The protective bellows of a robot's lift must be kept from swinging off the column while it folds and opens over 2,880 mm of height. Stiffeners in its folds have hooks that need an edge to run behind, on each side. Measured from the machine's middle and the column's front face, the bellows' side strip lies from 145 to 170 mm out, with its rear edge 23 mm forward. The carriage's side sheets pass with their rear edge 28 mm forward. The support is a steel strip in two lengths of 1,440 mm, end to end, whose side face is 150 mm out. It has eight M5 threads 9 mm forward, at 120, 520, 920 and 1,320 mm above and below the middle of its height.

Hooks need a thin, straight and unbroken edge, so each side gets a single angle, 2,880 mm long. There is no joint in it for a hook to catch on. It is DC01, 2 mm thick, laser cut with one bend.

One leg lies on the strip's side face and comes 22 mm forward. The other is a lip from 150 to 170 mm out, level with the bellows' outer edge. The lip's front is 1 mm behind the bellows and 6 mm behind the carriage's side sheets, so the first is guided and the second passes freely.

Eight M5 screws hold it. The holes are drilled after bending, which keeps them in line with the threads over the whole length. The exposed long edges are broken by 0.5 mm, and the sheet is powder coated.

CAD program (build123d, mm):

```python
"""Bellows guide. x = 0 is 125 mm out from the machine's middle, and x runs outward; y = 0 is the column's front face, and forward is -y; z = 0 is the middle of the guide's length."""

from build123d import *

CLEARANCE = {3: 3.4, 4: 4.5, 5: 5.5, 6: 6.6, 8: 9, 10: 11, 12: 13.5, 16: 18}
EDGE_BREAK = 0.5
RAIL_PITCH = 80
STRIP_OUT = 25
STRIP_HOLES = 18
STRIP_L = STRIP_HOLES * RAIL_PITCH
GUIDE_LEG, GUIDE_T, GUIDE_SCREW_PITCH, GUIDE_SCREW_Y = 22, 2, 400, -9
UP = (0, 0, 1)
RIGHT = (1, 0, 0)
SIDES = (-1, 1)
CUT = Mode.SUBTRACT


def facing(at, normal):
    """A place on a face; holes and screws go in against the normal."""
    return Plane(origin=at, z_dir=normal, x_dir=(0, 1, 0) if abs(normal[0]) > 0.99 else (1, 0, 0) if abs(normal[0]) < 0.01 else UP).location


def outline(*corners, plane=Plane.XY):
    """A sketch through corners (u, v) or (u, v, radius)."""
    with BuildSketch(plane) as sketch:
        Polygon(*[c[:2] for c in corners], align=None)
        for u, v, radius in (c for c in corners if len(c) == 3):
            fillet(sketch.vertices().sort_by_distance((u, v, 0))[0], radius)
    return sketch.sketch


def folded(middle, t, r):
    """The corners of a bent sheet's section, from the line along its middle."""
    ways = [(Vector(b) - Vector(a)).normalized() for a, b in zip(middle, middle[1:])]
    sides = {1: [], -1: []}
    for point, before, after in zip(middle, ways[:1] + ways, ways + ways[-1:]):
        mitre = (before + after) / (1 + before.dot(after))
        turn = before.cross(after).Z
        for side, corners in sides.items():
            corner = (point[0] - side * mitre.Y * t / 2, point[1] + side * mitre.X * t / 2)
            corners.append(corner if abs(turn) < 1e-6 else (*corner, r if turn * side > 0 else r + t))
    return sides[1] + sides[-1][::-1]


def rod(d, z0, z1, mode=Mode.ADD):
    with Locations((0, 0, (z0 + z1) / 2)):
        Cylinder(d / 2, abs(z1 - z0), mode=mode)


def drilled(places, d, depth):
    with Locations(*places):
        rod(d, 0, -depth, CUT)


STRIP_SIDE_THREADS = [facing((STRIP_OUT, GUIDE_SCREW_Y, k * GUIDE_SCREW_PITCH), RIGHT) for k in (-1.5, -0.5, 0.5, 1.5)]
GUIDE_HOLES = [Pos(0, 0, s * STRIP_L / 2) * p for s in SIDES for p in STRIP_SIDE_THREADS]
dressed = True

x, y = STRIP_OUT + GUIDE_T / 2, -GUIDE_LEG + GUIDE_T / 2
with BuildPart() as guide:
    extrude(outline(*folded([(x, 0), (x, y), (STRIP_OUT + GUIDE_LEG - GUIDE_T, y)], GUIDE_T, GUIDE_T)), STRIP_L, both=True)
    if dressed:
        lengthwise = guide.edges().filter_by(Axis.Z).filter_by(lambda e: e.center().X > x)
        chamfer(lengthwise.group_by(Axis.X)[-1] + lengthwise.group_by(Axis.Y)[-1], EDGE_BREAK)
    drilled([p * Pos(0, 0, GUIDE_T) for p in GUIDE_HOLES], CLEARANCE[5], GUIDE_T)

result = guide.part
```
